Three contactors feed six motor fuses in the 700 V distribution of an electric aircraft, and one conductor has to join them. All terminals face the same way in one plane. With x across and y up from the panel's centre, the contactor terminals are M5 at x -62, 0 and 62, y 3; the fuse terminals are M6 at x ±16, ±48 and ±80, y 63. An insulating barrier 5 mm high crosses each contactor, its upper face at y -10.5, and the contactor's battery-side terminal lies beyond it. Two leads to the 28 V converters, fused at 4 A, also tap the conductor, at x ±31, y 3. In hover the bus carries 214 A; if one battery is dead, the other two contactors bring in 107 A each. Fifty are needed a year.

Since every terminal lies in one plane, the conductor can be a flat plate with no bends. I cut it by laser from 3 mm copper.

It is a ladder lying on its side: a 20 mm rail over the contactors, another over the fuses, and three 16 mm risers between them. With any one contactor dead, the fuses above it are still fed along the rails. A riser has 48 mm² of copper, so 107 A makes 2.2 A/mm² and about a quarter of a watt in its 60 mm of length, which is modest even behind the cover that closes this panel in. At the 6.6 mm fuse holes the rail still has 40 mm².

The lower rail's edge is at y -7, which leaves 3.5 mm to the barrier. The ends are rounded about the last screws, so no corner points at a neighbour. Holes of 5.5 and 6.6 mm give the M5 and M6 screws enough play to take up the scatter of nine terminals.

The two converter leads have holes of their own, as the nearest terminal screw is 31 mm from where each of them taps the bar. The lower rail has a 4.5 mm hole at x -31 and another at x 31, both at y 3, each for an M4 screw put in from behind, where its head has room between two contactors. Lead and nut are done up before the bar goes on, while the head can still be held; the rail keeps 46 mm² there.

The part in FreeCAD (millimetres):

```python
"""Busbar. The plus pole: it joins the three contactors to the six fuses."""

import FreeCAD as App
import Part
from FreeCAD import Vector

STRING_PITCH = 62
CONTACTOR_Y = (-12, -100)
TERMINAL_Y = 15
FUSE_Y = 108
FUSE_PITCH = 32
FUSE_TERMINAL_Y = 45


def pierce(points, d):
    return [Part.makeCylinder(d / 2, BUSBAR_T, Vector(x, y, 0)) for x, y in points]


def span(x0, x1, y0, y1):
    return Part.makeBox(x1 - x0, y1 - y0, BUSBAR_T, Vector(x0, y0, 0))


def slot(x, y, width):
    r = width / 2
    a, b = Vector(-x, y - r, 0), Vector(x, y - r, 0)
    c, d = Vector(x, y + r, 0), Vector(-x, y + r, 0)
    wire = Part.Wire([
        Part.LineSegment(a, b).toShape(),
        Part.Arc(b, Vector(x + r, y, 0), c).toShape(),
        Part.LineSegment(c, d).toShape(),
        Part.Arc(d, Vector(-x - r, y, 0), a).toShape(),
    ])
    return Part.Face(wire).extrude(Vector(0, 0, BUSBAR_T))


STRING_X = [k * STRING_PITCH for k in (-1, 0, 1)]
FUSE_X = [(k - 2.5) * FUSE_PITCH for k in range(6)]
BUSBAR_W, BUSBAR_T = 20, 3
PLUS_Y = CONTACTOR_Y[0] + TERMINAL_Y
FUSE_FEEDS = [(x, FUSE_Y - FUSE_TERMINAL_Y) for x in FUSE_X]
CONVERTER_TAPS = [(s * STRING_PITCH / 2, PLUS_Y) for s in (-1, 1)]  # M4 screws from behind, done up before the bar goes on

bars = [slot(x, y, BUSBAR_W) for x, y in ((STRING_X[-1], PLUS_Y), FUSE_FEEDS[-1])]
bars += [span(x - 8, x + 8, PLUS_Y, FUSE_FEEDS[0][1]) for x in STRING_X]
bar = bars[0].multiFuse(bars[1:]).removeSplitter()

holes = pierce([(x, PLUS_Y) for x in STRING_X], 5.5)
holes += pierce(FUSE_FEEDS, 6.6)
holes += pierce(CONVERTER_TAPS, 4.5)
bar = bar.cut(holes)

result = bar
Part.show(result)
```
